The brush arm of a snow-clearing robot swings on one cross pin, which has to come out to the left with hand tools when its bushes are worn. Two lugs, each 8 mm thick with 20 mm holes, stand with their inner faces 267 mm apart; between them turns a sleeve with a 20 mm bronze bush at each end, 20 mm long and centred 14.5 mm from the middle of the nearer lug. One bush can load the pin with 5.6 kN, salt water reaches it, and it must neither turn nor creep out; the left lug has two M6 threads, 19 mm from the pin's axis and 28 mm apart, for a retainer. Forty a year.

The pin works in bending between bush and lug. With 5.6 kN at 14.5 mm the moment is at most 81 N m, and at 20 mm diameter that is about 105 MPa. C45 carries this easily, and is hard enough for bronze to run on.

I turn it and grind it to 19.94 mm, so it slides through 20 mm holes by hand. It is 295 mm long for a grip of 283 mm: 2 mm stand out on the right and 10 on the left, where it is pulled. A slot 4.2 mm wide and 3 mm deep is milled across the left end, just outside the lug. A 4 mm plate on the two M6 threads reaches into it and stops both turning and creeping. The slot lies outside the loaded length, so it doesn't weaken the pin. The ends are chamfered by 1 mm to find the bushes, and zinc plating guards the steel against salt water, except under the bushes, which rub it off as they turn. There only oil keeps rust away, so the pin must be drawn and oiled before each winter, or it may seize and no longer come out by hand.

The model, in build123d:

```python
"""Pivot pin, drawn upright: z = 0 is the outer face of the left lug, and +z points to the left."""

from build123d import *

DOWN = (Align.CENTER, Align.CENTER, Align.MAX)
PAD_T = 8
PIVOT_D = 20
SLEEVE_L = 260
FORK_PLAY = 0.5
PIN_FIT = 0.06
PIVOT_BUSH = (20, 26, 20, 32, 3)
KEEPER_T = 4
KEEPER_BITE = 3
KEEPER_PLAY = 0.2
PIN_OVER = (10, 2)
LUG_X = SLEEVE_L / 2 + PIVOT_BUSH[4] + FORK_PLAY
PIVOT_GRIP = 2 * (LUG_X + PAD_T)
diameter = PIVOT_D
grip = PIVOT_GRIP

with BuildPart() as pin:
    with Locations((0, 0, PIN_OVER[0])):
        Cylinder((diameter - PIN_FIT) / 2, grip + sum(PIN_OVER), align=DOWN)
    chamfer(pin.edges().filter_by(GeomType.CIRCLE), 1)
    with Locations((diameter / 2 - KEEPER_BITE - 0.05, 0, KEEPER_T / 2)):
        Box(diameter, diameter, KEEPER_T + KEEPER_PLAY, align=(Align.MIN, Align.CENTER, Align.CENTER), mode=Mode.SUBTRACT)

result = pin.part
```
